A battery pack of 25 × 32 × 12 mm, whose rear 5 mm is raised 1.25 mm underneath, has to sit on 0.5 mm foam tape above a crowded circuit board in a desk robot, below a screen on a lid at z 33.7 that may be pushed with 50 N. Seen from the table under the robot's centre (x right, y forward), the board's top is at z 16.2, with screws at (±14.2, 0) and 1.2 mm pegs at (13, 10) and (−13, −10), up to z 17.2; a USB socket and two switches rise to z 19.5 behind y −14.8, and a magnetic connector ends at y 17.3 with magnets at x ±4.5. Its four pins bend down behind it, within x ±2.5, back to y 16.25 and up to z 18.5; the wire sockets under the pack rise to z 17.95. The screen overhangs to x 18.3, the backs of two buttons at x ±11.5 must be stopped at y −19.25, z 19.8, the pack's lead leaves at the left rear, and the pack must be replaceable; 5,000 trays a year.

The tray has to keep the pack off sharp solder, hold the board down and carry the screen, so it is a closed-floor box in ABS, moulded with a straight pull.

The floor is 1.1 mm thick at z 18.3. At the rear it steps up to clear the socket and switches, under the raised end of the pack. Inside it measures 25.9 × 32.8 mm at the floor, about 0.4 mm more than the pack on each side.

Four feet and two screw cups stand on the board. The cups' 1.2 mm floors take the screws, which clamp tray and board together.

The walls carry the lid, and four buttresses on the right hold up the screen's overhang. Gaps 7.6 mm wide in both side walls let in a screwdriver. They don't let in a fingertip, which is about 15 mm wide, and the pack's top lies 1.8 mm below the walls' tops: held by foam tape, it could only be pried out, which may pierce a cell. So a stretch-release strip holds it, 0.5 mm thick and 6 mm wide, laid across the floor once the screws are in. Its tab leads out over the left screw through the left gap, which is 7.1 mm wide at the floor, and folds up beside the pack. With the lid off and the lead unplugged, the tab is pulled out level to the left until the whole strip has come, and the pack slides out when the robot is turned over.

The foam stays in front of the strip and behind it, stuck to the tray only; without it the pack could rock and set its raised end on the stepped floor, 0.35 mm below. The foam's designer is asked for two pieces to suit, 20 × 11 mm in front and 20 × 6 mm behind, 7 mm apart, with adhesive on their undersides only.

Ribs back the connector behind each magnet, and two more stop each button.

CAD program (CadQuery, mm):

```python
"""Battery tray. Stands on the board, holds it down, keeps the cells off its parts and carries the screen's bed."""

import math
import cadquery as cq

WIDTH = 45
HEIGHT = 38
SEAM = 3.6  # top of the base plate
WALL = 1.5
WALL_DRAFT = 0.75
RIB = 1.2
RIB_DRAFT = 0.5
LEAD_IN, ROOT_R = 0.3, 0.3
ROOM = WIDTH / 2 - WALL  # half the room inside, at the seam
CLEAR_D = 1.9
RECESS_D = 3.5
BOARD_SCREW = (14.2, 0)
LENS_T = 0.8
MASK_T = 0.25
PANEL_L = 33.7
PANEL_T = 2
PANEL_X = 1.45
PANEL_GAP = 0.25
LEDGE_Z = HEIGHT - LENS_T - MASK_T
PANEL_Z = LEDGE_Z - PANEL_GAP - PANEL_T
BED_T = 1
BED_Z = PANEL_Z - BED_T
BOARD_T = 1.2
BOARD_Z = 15
BOARD_TOP = BOARD_Z + BOARD_T
BOARD_REAR = 19.1
PEG = (13, 10)
PEG_HOLE = 1.4
PORT_Z = BOARD_TOP + 1.65
BUTTON_X = 11.5
CAP_H = 3.8
CAP_RIM = 0.6
CAP_FLANGE_T = 1
LEAF_ROOT = 12
STOP_H = 3.2
STOP_X = 2
STOP_T = 0.9
LEAN = math.radians(WALL_DRAFT)
CAP_FLANGE_Y = (PORT_Z - SEAM) * math.tan(LEAN) - ROOM
CAP_BACK = CAP_FLANGE_Y + CAP_FLANGE_T
CAP_SWING = math.atan((-BOARD_REAR - CAP_BACK + (CAP_H / 2 + CAP_RIM) * math.tan(LEAN)) / (LEAF_ROOT + CAP_H / 2 + CAP_RIM))  # until the flange meets the board's edge
DOCK_H = 4.1
DOCK_L = 4
DOCK_FACE = 21.3
DOCK_Z = BOARD_TOP + DOCK_H / 2
MAGNET_X = 4.5
CONTACT_PITCH = 1.5
CONTACT_X = [(k - 1.5) * CONTACT_PITCH for k in range(4)]
CONTACT_TAIL_Y = DOCK_FACE - DOCK_L - 0.8
CELL_L = 30
TRAY_Z, TRAY_T, TRAY_X, TRAY_FRONT, TRAY_REAR = 18.3, 1.1, 14.1, DOCK_FACE - DOCK_L, -17.8
STEP_Y, STEP_Z, SHELF_T = -14.4, 19.8, 1  # the tray's rear end steps up over the USB socket and the side switches
TAIL_ROOM_Z = DOCK_Z + 0.6
BUTTRESS_Y, SIDE_GAP, LEAD_NOTCH_W, LEAD_NOTCH_Z = (6.5, 13.7), 7.6, 2.4, 25.4
CUP_D, FOOT_D = 5.6, 3.6
SIDES = (1, -1)
QUARTERS = [(sx, sy) for sx in SIDES for sy in SIDES]


def level(x, y, z, up=True):
    return cq.Workplane(cq.Plane((x, y, z), (1, 0, 0), (0, 0, 1 if up else -1)))


def block(x0, x1, y0, y1, z0, z1, draft=0, r=0):
    """A rectangle drawn at z0 and extruded to z1, narrowing by its draft."""
    outline = cq.Sketch().rect(x1 - x0, y1 - y0)
    if r:
        outline = outline.vertices().fillet(r).reset()
    plane = level((x0 + x1) / 2, (y0 + y1) / 2, z0, z1 > z0)
    return plane.placeSketch(outline).extrude(abs(z1 - z0), taper=draft)


def rod(plane, d, length, draft=0):
    """A circle drawn on the plane and extruded."""
    return plane.circle(d / 2).extrude(length, taper=draft)


def bore(plane, d, depth, lead=LEAD_IN):
    """A hole along the plane's normal, with a lead-in at its mouth."""
    return rod(plane, d, depth).union(rod(plane, d + 2 * lead, lead, 45))


top, wall = TRAY_Z + TRAY_T, TRAY_T - 0.05
stop_y = CAP_BACK + STOP_H * math.tan(LEAN) + (LEAF_ROOT - (STEP_Z - PORT_Z)) * math.tan(CAP_SWING)

room = block(wall - TRAY_X, TRAY_X - wall, TRAY_REAR + wall, TRAY_FRONT - wall, BED_Z, top, RIB_DRAFT, 0.5)
room = room.faces("<Z").edges().fillet(ROOT_R)
tray = (
    block(-TRAY_X, TRAY_X, TRAY_REAR, TRAY_FRONT, TRAY_Z, top, r=1.6)
    .union(block(-TRAY_X, TRAY_X, TRAY_REAR, TRAY_FRONT, top, BED_Z, RIB_DRAFT, 1.6))
    .cut(room)
    # Gaps for the driver and for the battery's pull tab, and a notch for its lead
    .cut(block(-WIDTH / 2, WIDTH / 2, -SIDE_GAP / 2, SIDE_GAP / 2, BED_Z, top, 1))
    .cut(block(-WIDTH / 2, 0, -(CELL_L + LEAD_NOTCH_W) / 2, -(CELL_L - LEAD_NOTCH_W) / 2, BED_Z, LEAD_NOTCH_Z, 1))
    # The floor steps up over the USB socket and the side switches, and is relieved over the module connector's tails
    .union(block(wall * 0.7 - TRAY_X, TRAY_X - wall * 0.7, TRAY_REAR + wall * 0.7, STEP_Y + TRAY_T, top, STEP_Z + SHELF_T, RIB_DRAFT))
    .cut(block(-WIDTH / 2, WIDTH / 2, -WIDTH / 2, STEP_Y, TRAY_Z, STEP_Z))
    .cut(block(CONTACT_X[0] - 1, CONTACT_X[-1] + 1, CONTACT_TAIL_Y - 0.5, WIDTH / 2, TRAY_Z, TAIL_ROOM_Z))
)
for s in SIDES:
    x, y = s * BOARD_SCREW[0], s * BOARD_SCREW[1]
    tray = (
        tray.union(rod(level(x, y, TRAY_Z), CUP_D, TRAY_T))
        .union(rod(level(x, y, TRAY_Z, False), CUP_D, TRAY_Z - BOARD_TOP, 1))
        .cut(rod(level(x, y, top, False), RECESS_D + 0.1, top - BOARD_TOP - RIB, 1))
        .cut(rod(level(x, y, BOARD_TOP), CLEAR_D, RIB))
        # A rib backs the module connector behind each magnet
        .union(block(s * MAGNET_X - TRAY_T / 2, s * MAGNET_X + TRAY_T / 2, TRAY_FRONT - 2, TRAY_FRONT, TRAY_Z, BOARD_TOP, RIB_DRAFT))
    )
    # Buttresses carry the screen's overhanging edge
    for y in BUTTRESS_Y:
        tray = tray.union(block(TRAY_X - wall / 2, PANEL_X + PANEL_L / 2, s * y - RIB / 2, s * y + RIB / 2, TRAY_Z, BED_Z, RIB_DRAFT))
for sx, sy in QUARTERS:
    tray = tray.union(rod(level(sx * PEG[0], sy * PEG[1], TRAY_Z, False), FOOT_D, TRAY_Z - BOARD_TOP, 1))
    tray = tray.cut(bore(level(sx * PEG[0], sy * PEG[1], BOARD_TOP), PEG_HOLE, TRAY_Z - BOARD_TOP, 0.2))
    # Two ribs stop each cap above its switch, as the board's edge does below; their ramps lead the cap past
    stop = (
        cq.Workplane("YZ", origin=(sx * BUTTON_X + sy * STOP_X, 0, 0))
        .polyline([(TRAY_REAR + wall / 2, STEP_Z), (TRAY_REAR + wall / 2, STEP_Z + 5), (stop_y + 0.02, STEP_Z + 1.5), (stop_y, STEP_Z)])
        .close()
        .extrude(STOP_T / 2, both=True)
    )
    tray = tray.union(stop)

result = tray
```
